To sense how a child shifts weight, the surface under each foot rests on two load cells alone, inside a tray whose foot-shaped pocket runs from 72 mm behind the ankle axis to 207 mm ahead of it, 88 mm wide at the round heel and 116 mm at the ball. The cells carry it at two pairs of M4 threads, 10 mm apart across the foot, 26 mm behind and 148 mm ahead of the axis; elsewhere the cells' bodies lie 1 mm below the plane of those seats, the tray's rim is 6 mm above it, and a 4 mm rubber mat glued on top must stand clear of the rim. The child may put 500 N anywhere on it, and 120 are needed each year.

Stiffness decides here, because the plate mustn't touch the cells' bodies 1 mm below. I use 4.76 mm aluminium 6061. With 500 N midway between the supports, 174 mm apart, it sags about 0.85 mm; a 3 mm plate would sag 3.4 mm and spoil the reading.

The highest stress comes with all the weight at the heel edge, 45 mm past the rear screws: 22.5 N m on about 257 mm³ is 88 MPa.

The outline follows the pocket with a 1 mm gap all round, so nothing but the cells carries load. With the mat on, the surface is 8.8 mm above the seats and 2.8 mm above the rim, so a wide shoe doesn't rest on the tray.

A flat foot shape is a plain laser job. The four screw holes are countersunk afterwards, so the mat lies flat over the heads.

The model, in FreeCAD:

```python
"""Sole plate."""

import math

import FreeCAD as App
import Part
from FreeCAD import Vector

LUG_T = 4.76
HEEL, TOE = 80, -215
HEEL_R, BALL_HALF, TOE_HALF, TOE_R = 52, 66, 57, 30
FLARE, BALL = (-28, -80), -155
FOOT_RIM = 8
CELL_PITCH = 56
CELL_GAUGE = 10
CELLS_AT = ((-2, 1), (-120, -1))  # middle, and the way to the live end
Z = Vector(0, 0, 1)

CLEAR = {3: 3.4, 4: 4.5, 5: 5.5, 6: 6.6, 8: 9}


def sunk(at, along, m, depth):
    """For a countersunk screw, ISO 10642."""
    sink = 2.24 * m
    hole = Part.makeCylinder(CLEAR[m] / 2, depth, at, along)
    return hole.fuse(Part.makeCone(sink / 2, 0, sink / 2, at, along))


def rounded(before, corner, after, r):
    """Start, middle and end of the arc that rounds a corner."""
    u = (before - corner).normalize()
    v = (after - corner).normalize()
    half = u.getAngle(v) / 2
    reach = r / math.tan(half)
    middle = corner + (u + v).normalize() * (r / math.sin(half) - r)
    return corner + u * reach, middle, corner + v * reach


def foot_outline(inset=0):
    """A round heel, flaring to the ball of the foot."""
    side = [(TOE_HALF, TOE), (BALL_HALF, BALL), (BALL_HALF, FLARE[1]), (HEEL_R, FLARE[0]), (HEEL_R, HEEL - HEEL_R)]
    path = [Vector(x, y, 0) for x, y in [(-TOE_HALF, TOE)] + side]
    right = [rounded(a, b, c, TOE_R) for a, b, c in zip(path, path[1:], path[2:])]
    left = [tuple(Vector(-p.x, p.y, 0) for p in arc[::-1]) for arc in right[::-1]]
    heel = (Vector(HEEL_R, HEEL - HEEL_R, 0), Vector(0, HEEL, 0), Vector(-HEEL_R, HEEL - HEEL_R, 0))
    arcs = right + [heel] + left
    edges = []
    for arc, following in zip(arcs, arcs[1:] + arcs[:1]):
        edges.append(Part.Arc(*arc).toShape())
        edges.append(Part.LineSegment(arc[2], following[0]).toShape())
    outline = Part.Face(Part.Wire(edges))
    if inset:
        outline = outline.makeOffset2D(-inset)
    return outline


CELL_SCREWS = [(s * CELL_GAUGE / 2, y + live * CELL_PITCH / 2) for y, live in CELLS_AT for s in (1, -1)]  # live
SOLE_HOLES = [sunk(Vector(x, y, LUG_T), -Z, 4, LUG_T) for x, y in CELL_SCREWS]


def make_sole_plate():
    """Floats on the live ends of the two load cells, which give under load; set screws in the tray's floor, below those ends, stop an overload."""
    plate = foot_outline(FOOT_RIM + 1).extrude(Z * LUG_T)
    return plate.cut(SOLE_HOLES)


result = make_sole_plate()
Part.show(result)
```
